Design the handle for the still half of a pair of hair cutting scissors. The ring finger goes through it, two fingers lie along it, and the little finger needs support behind the hole, on the +y side.

Take the pivot axis as x = y = 0, with x toward the hand and z = 0 between the blades.

- Blade: 3 mm thick (z = 0 to 3), of hardenable stainless. It ends in a plane through (25, 4.2) whose normal is turned 35° from x toward y. Its sides end at (23.7, 6.1) and (26.9, 1.5) at z = 0, and fall in by 0.8 mm each by z = 3.
- Back of the finger hole at x = 83.5; it must pass a 15 mm finger.
- A soft bumper lands at (64.7, −3.9), z = 0, and pushes toward +y with up to 88 N.
- The thumb's shank, when shut, comes as near as (27, −3) and (34, −7).
- Cutting puts 30 N on the ring. A sharpener must be able to bend the handle cold.
- Wet hands and disinfectant. 3,000 a year.

A handle that is bent cold and lives in the wet suits soft 304. Its ring, curved rest and crowned sides are costly to mill, so it is lost-wax cast, then welded to the blade and polished.

From the butt face the inner side steps down 2.9 mm within 2 mm. This centres the ring roughly on z = 0, where the bumper lands. The shank is about 3.2 mm wide at its slimmest and 5.4 mm deep. The seam is the weakest place: 30 N × 48 mm on about 9 mm³ gives 160 MPa, under the 205 MPa or so at which 304 yields.

The hole is an oval of 21.5 × 17.2 mm centred at (72.7, 6.4), opening out by 0.3 mm a side toward both faces. The ring wall is about 2.3 mm at top and bottom, and some 4.5 mm deep under the bumper. Behind the ring a rest about 3 mm thick and 7 mm wide curves up to y = 26.5, with a rounded end. Long rims are rounded R0.7 for the skin.

The part in CadQuery (millimetres):

```python
"""Finger handle."""

import math
import cadquery as cq

THICK = 3
CROWN = 0.8  # the sides are widest at z = 0, and fall in by up to this toward both faces
SEAM_AT, SEAM_ANGLE = (25, 4.2), 35  # butt weld between blade and handle, polished flush
SHOULDER, RIDE = (-7, 5.5), (10, -6.1)
NOSE = [SHOULDER, (-72, 3)], [(-72, 3), (-72, -1.1)], [(-72, -1.1), (-40, -3.4), (-7, -5.5), RIDE]
FINGER_OUTLINE = (
    *NOSE,
    [RIDE, (12.3, -6), (14.4, -4.9), (17, -2.6), (21.5, 0.3), (27, 1.5), (34, 2.7), (42, 3.85), (50, 4.2), (55.5, 3.7),
     (58.7, 2), (60.6, -0.9), (62.5, -2.9), (65, -3.9), (69, -4.3), (74, -4.5), (80, -2.8), (84.5, 0.4), (88, 4.4), (91.7, 9.3),
     (95, 14.5), (96.3, 20.5), (96.1, 28)],
    [(96.1, 28), (93.2, 28)],
    [(93.2, 28), (93.4, 20.5), (92.4, 15.4), (90.2, 12.6), (87, 12.3), (83, 14.3), (78, 16.6), (72, 17.3), (66, 15.7),
     (61.3, 12.2), (57.5, 9.2), (51, 7.6), (42, 7.1), (32, 6.4), (22, 6), (10, 5.8), SHOULDER],
)
FINGER_SIDE = [(2, -2.9), (76, -2.9)], [(76, 4.7), (55, 3.4), (38, 3.1), (15, 2.5), (0, THICK)]
RIM_R, BORE_CROWN = 0.7, 0.3  # rings and shanks are rounded on both faces; the bores open out a little
FINGER_FLARE = 1.4  # degrees: the finger handle deepens toward its rest
FINGER_BORE = (72.7, 6.4), 21.5, 17.2, 0, 3.4
REST_END, REST_WIDTH, REST_R, REST_THICK = (94.7, 26.5, 0.6), 7.4, 3, 3.3
FAR = 100  # reach of the through cuts
UP = cq.Vector(0, 0, 1)
SEAM = cq.Location((*SEAM_AT, 0), (0, 0, 1), SEAM_ANGLE)  # x runs into the handle


def rim(outline, inset=0):
    """The closed wire of an outline, moved inward by inset."""
    ring = [p for run in outline for p in run[:-1]]
    moved = {}
    for a, b, c in zip([ring[-1], *ring], ring, [*ring[1:], ring[0]]):
        m, n = (UP.cross(cq.Vector(q) - cq.Vector(p)).normalized() for p, q in ((a, b), (b, c)))
        moved[b] = cq.Vector(b) + (m + n) * (inset / (1 + m.dot(n)))
    return cq.Wire.assembleEdges([
        cq.Edge.makeSpline(
            [moved[p] for p in run],
            parameters=[sum(map(math.dist, run[:i], run[1:i + 1])) for i in range(len(run))],
        )
        for run in outline
    ])


def crowned(outline, flare=0):
    """A whole half with rounded sides; flare deepens it behind the seam."""
    tilt = cq.Location((0, 0, 0), (0, 1, 0), -flare)
    outer = cq.Location((0, 0, THICK)) * SEAM * tilt * SEAM.inverse
    levels = (cq.Location((0, 0, -THICK)), CROWN), (cq.Location((0, 0, 0)), 0), (outer, CROWN)
    body = cq.Solid.makeLoft([rim(outline, inset).moved(level) for level, inset in levels])
    return cq.Workplane(obj=body)


def ring_bore(centre, length, width, slant, top):
    """An oval finger hole that opens out toward both faces."""
    wide = length / 2 + BORE_CROWN, width / 2 + BORE_CROWN
    return (
        cq.Workplane("XY", origin=(*centre, -THICK - 0.1))
        .ellipse(*wide, rotation_angle=slant)
        .workplane(offset=THICK + 0.1)
        .ellipse(length / 2, width / 2, rotation_angle=slant)
        .workplane(offset=top + 0.1)
        .ellipse(*wide, rotation_angle=slant)
        .loft()
    )


def slab(inner, outer):
    """What lies between the two faces of a handle, from its seam backward."""
    return (
        cq.Workplane(cq.Plane(SEAM * cq.Location((0, 0, 0), (1, 0, 0), 90)))
        .workplane(offset=-FAR / 2)
        .moveTo(*outer[-1])
        .lineTo(0, 0)
        .lineTo(*inner[0])
        .spline(inner)
        .lineTo(*outer[0])
        .spline(outer)
        .close()
        .extrude(FAR)
    )


def handle(outline, faces, bore, flare=0):
    """A cast handle with its ring, rounded along both faces."""
    return (
        crowned(outline, flare)
        .intersect(faces)
        .cut(ring_bore(*bore))
        .edges()
        .filter(lambda edge: edge.Length() > 4 * THICK)  # the short ones run across the faces
        .fillet(RIM_R)
    )


# the rounded end of the rest
end = (
    cq.Workplane("XY")
    .box(REST_THICK, FAR, REST_WIDTH)
    .edges("|X")
    .fillet(REST_R)
    .faces("|X")
    .edges()
    .fillet(2 * RIM_R)
    .translate(cq.Vector(REST_END) - cq.Vector(0, FAR / 2, 0))
)
trim = (
    cq.Workplane("XY")
    .box(FAR, FAR, FAR, centered=(True, False, True))
    .translate(cq.Vector(REST_END) - cq.Vector(0, REST_R + 1, 0))
    .cut(end)
)

result = handle(FINGER_OUTLINE, slab(*FINGER_SIDE), FINGER_BORE, FINGER_FLARE).cut(trim)
```
